Anyone must be able to stop a robotic mower by pushing this red button anywhere on its face, outdoors, and it must take 100 N. Measured forward and up from its hinge axis, it turns on two 3 mm pins in ears 6 mm thick, 14 mm either side of the middle; it stands in a shell opening that ends 10 mm forward of the axis and is 72 mm wide there and 105 mm wide at 51 mm forward. In front of the button stands the keypad's console, its rear face 58 mm forward of the axis; behind the opening the shell leaves 6 mm of height above the axis, over the middle 50 mm. Below it a flat plinth lies 17 mm under the axis, with its rear face 5 mm behind the axis, and carries a 10 mm return spring at 35 mm forward; a 12 x 4 mm magnet, lying lengthwise 51 mm forward and 4 mm below the axis, works the switches once it has fallen about 2 mm, and needs about 5 mm of travel in all.

Because the hinge lies behind the opening, every point of the face has a lever: 13.5 mm at the rear edge and 56.5 mm at the front. A hinge at the rear edge itself would leave a dead strip there.

The button is a 2.2 mm shell moulded in red ASA, which keeps its colour in the sun. Two arms, 3.2 mm thick, pass outside the ears with 0.2 mm of play and run on as ribs to the front wall. Their heels hang down behind the plinth and stop the button on its way up.

The magnet's pocket is the stop on the way down: its rim is cut at 6°, so it lands flat on the plinth. A 100 N push above the spring then puts 100 x 35 / 51 = 69 N into the plinth and only 31 N into the hinge. A spigot under the roof centres the spring.

The model, in CadQuery:

```python
"""Stop button, in the mower's coordinates: x runs aft from the drive axle and z up from the lawn, so the hinge axis lies at x = 274, z = 197."""

import math
import cadquery as cq

STOP_HINGE = (274, 197)  # x, z: behind the button, under the shell
STOP_TRAVEL = 6  # degrees
MAGNET_D, MAGNET_T = 12, 4
STOP_PLAN, STOP_TOP_PLAN = [(217.5, 50, 5), (260.5, 33.5, 9)], [(219.5, 40, 5), (251.5, 28, 6)]
STOP_FOOT, STOP_EDGE, STOP_TOP, STOP_WALL = 190, 205, 211.5, 2.2
PLINTH_Z = 180
PLINTH_BACK = 279
PLINTH_DRAFT = 1.5
STOP_SPRING_X = 239
STOP_ARM_Y, STOP_ARM_T, STOP_ARM_END, STOP_HEEL_Z = 18.8, 3.2, 286, 172  # two arms reach back to the hinge; their heels rest against the plinth's back
STOP_MAGNET = (223, 193)
HINGE_PIN = (3, 12)
SPRING_D = 10
SPRING_WIRE = 0.8


def slope(degrees):
    return math.tan(math.radians(degrees))


def outline(half, z, grow=0.0):
    """A whole outline at height z from its half (x, y, radius), set out all round by grow."""
    corners = [(x, -y, r) for x, y, r in half] + half[::-1]
    points, runs = [cq.Vector(x, y, z) for x, y, _ in corners], []
    for k, (here, corner) in enumerate(zip(points, corners)):
        come, go = (here - points[k - 1]).normalized(), (points[(k + 1) % len(points)] - here).normalized()
        turn = come.getAngle(go)
        out = (come + go).normalized().cross(cq.Vector(0, 0, 1))
        tip = here + out * (grow / math.cos(turn / 2))
        r = corner[2] + grow
        back = r * math.tan(turn / 2)
        runs.append([tip - come * back, tip - out * (r / math.cos(turn / 2) - r), tip + go * back])
    edges = []
    for run, after in zip(runs, [*runs[1:], runs[0]]):
        edges += [cq.Edge.makeThreePointArc(*run), cq.Edge.makeLine(run[-1], after[0])]
    return cq.Wire.assembleEdges(edges)


def pad(x0, x1, y0, y1, start, end, draft=1.0):
    """An oblong feature with this outline at start, which narrows by the draft toward end."""
    inset = abs(end - start) * slope(draft)
    return (
        cq.Workplane("XY", origin=((x0 + x1) / 2, (y0 + y1) / 2, start))
        .rect(x1 - x0, y1 - y0)
        .workplane(offset=end - start)
        .rect(x1 - x0 - 2 * inset, y1 - y0 - 2 * inset)
        .loft(ruled=True)
    )


def peg(x, y, d, start, end, draft=1.0):
    """A round boss or hole, d across at start, which narrows by the draft toward end."""
    length = abs(end - start)
    way = cq.Vector(0, 0, math.copysign(1, end - start))
    return cq.Workplane(obj=cq.Solid.makeCone(d / 2, d / 2 - length * slope(draft), length, cq.Vector(x, y, start), way))


def ribs(x0, x1, t, start, end, draft=0.5):
    """A straight rib in line with each arm, t thick at start and thinner toward end."""
    return pad(x0, x1, STOP_ARM_Y - t / 2, STOP_ARM_Y + t / 2, start, end, draft).mirror("XZ", union=True)


def stop_form(inset):
    sections = [(STOP_FOOT - inset, STOP_PLAN, -inset), (STOP_EDGE - inset * 0.5, STOP_PLAN, -inset - 0.35), (STOP_TOP - inset, STOP_TOP_PLAN, -inset * 0.8)]
    return cq.Workplane(obj=cq.Solid.makeLoft([outline(plan, z, grow) for z, plan, grow in sections], True))


def stop_room():
    return stop_form(STOP_WALL).cut(ribs(STOP_PLAN[0][0], STOP_PLAN[1][0], 1.7, STOP_TOP, STOP_FOOT, draft=0.55))  # they carry the arms on to the front


(hinge_x, hinge_z), (magnet_x, magnet_z), roof = STOP_HINGE, STOP_MAGNET, STOP_TOP - STOP_WALL
button = (
    stop_form(0)
    .edges()
    .filter(lambda e: e.BoundingBox().zmin > STOP_EDGE - 0.1 and e.BoundingBox().zlen < 0.1)
    .fillet(1.5)
    .cut(stop_room())
)

# the magnet's pocket, whose rim lands on the plinth 3 mm after the switches have opened
half, r = MAGNET_T / 2 + 0.05, MAGNET_D / 2 + 0.1
button = (
    button.union(pad(magnet_x - half - 1.6, magnet_x + half + 1.8, -r - 1.8, r + 1.8, roof + 0.5, PLINTH_Z, 0.55))
    .cut(pad(magnet_x - half, magnet_x + half, -r, r, magnet_z, PLINTH_Z - 1, -0.55))
    .cut(cq.Workplane("YZ", origin=(magnet_x - half, 0, magnet_z)).circle(r).extrude(2 * half))
    .cut(pad(magnet_x - half, magnet_x + half, 2 - r, r - 2, magnet_z, roof - 0.5, 0.55))
)

# trimmed to lie flat on the plinth when pressed
pressed = cq.Vector(slope(STOP_TRAVEL), 0, 1).normalized()
plinth_top = cq.Plane(cq.Vector(hinge_x, 0, hinge_z) - pressed * (hinge_z - PLINTH_Z), cq.Vector(0, 1, 0), pressed)
button = button.cut(cq.Workplane(plinth_top).rect(200, 200).extrude(-50))

# spring spigot
button = button.union(peg(STOP_SPRING_X, 0, SPRING_D - 2 * SPRING_WIRE - 0.3, roof + 1, roof - 6, 2))
button = button.cut(peg(STOP_SPRING_X, 0, 4.8, roof - 6, roof, 1))

# arms, heels and hinge
heel = PLINTH_BACK - (STOP_FOOT - PLINTH_Z) * slope(PLINTH_DRAFT)
button = (
    button.union(ribs(STOP_PLAN[1][0] - 1.5, STOP_ARM_END, STOP_ARM_T, STOP_FOOT, hinge_z + 4, draft=0.55))
    .union(ribs(heel, STOP_ARM_END, STOP_ARM_T, STOP_FOOT, STOP_HEEL_Z, draft=PLINTH_DRAFT))
    .cut(
        cq.Workplane("XZ")
        .polyline([(hinge_x + 3, hinge_z + 5), (STOP_ARM_END + 1, hinge_z - 3), (STOP_ARM_END + 1, hinge_z + 5)])
        .close()
        .extrude(30, both=True)
    )
    .cut(cq.Workplane("XZ").moveTo(hinge_x, hinge_z).circle((HINGE_PIN[0] + 0.25) / 2).extrude(30, both=True))
)

result = button
```
